Under the top of an isolation table hang three round cans, 32 mm across, each with a vibration sensor inside, and the lid closes the can from below. Counted from the can's open rim, an M28 x 1 thread goes 6 mm in, and the sensor, 25.4 mm across and 86 g, has its lower face 5 mm in once it sits against its shoulder. Any looseness there would show in the signal, so the lid must press on the sensor itself; it is opened for service from below with a hand tool, and 450 are made a year.

If the lid met the can's rim first, the sensor could stay loose. So the flange stops 0.5 mm short of the rim when the plug's flat end, 5 mm in, bears on the sensor. All the thread's pull then goes through the sensor to its shoulder.

I turn it from 6061 bar. The flange is as wide as the can, 32 mm, and 2.5 mm thick. Above it a groove 1.5 mm wide and 26.5 mm across lets the threading tool run out, and then come 4 mm of M28 x 1. Three full turns are ample for a sensor of 86 g. The leading edge is chamfered 0.7 mm, to start the fine thread by hand.

For the tool there are two blind holes, 3 mm across and 3 mm deep, 18 mm apart. They take a pin spanner and need no height below the lid. Lid and plug are 8 mm thick together, so the holes do not break through.

CAD program (FreeCAD, mm):

```python
"""Geophone lid."""

import FreeCAD as App
import Part
from FreeCAD import Vector

EDGE = 0.5  # chamfer on turned edges
CAN_D = 32
CAN_LID_T = 3
CAN_THREAD = 28
CAN_THREAD_L = 6
CAN_RELIEF_W = 1.5
CAN_RELIEF = 0.75
CAN_LID_GAP = 0.5
SPANNER_D = 3
SPANNER_PITCH = 18


def turned(*profile):
    """A body of revolution about z from points (r, z)."""
    points = [Vector(r, 0, z) for r, z in profile]
    section = Part.Face(Part.makePolygon(points + points[:1]))
    return section.revolve(Vector(0, 0, 0), Vector(0, 0, 1), 360)


r, plug, neck, top = CAN_D / 2, CAN_THREAD / 2, CAN_THREAD / 2 - CAN_RELIEF, CAN_THREAD_L - 1
lid = turned((0, -CAN_LID_T), (r - EDGE, -CAN_LID_T), (r, EDGE - CAN_LID_T), (r, -CAN_LID_GAP), (neck, -CAN_LID_GAP), (neck, CAN_RELIEF_W - CAN_LID_GAP),
             (plug, CAN_RELIEF_W - CAN_LID_GAP), (plug, top - 0.7), (plug - 0.7, top), (0, top))
hole = turned((0, 0), (SPANNER_D / 2, 0), (SPANNER_D / 2, SPANNER_D), (0, 1.3 * SPANNER_D))  # for a pin spanner
for x in (-SPANNER_PITCH / 2, SPANNER_PITCH / 2):
    lid = lid.cut(hole.translated(Vector(x, 0, -CAN_LID_T)))

result = lid
Part.show(result)
```
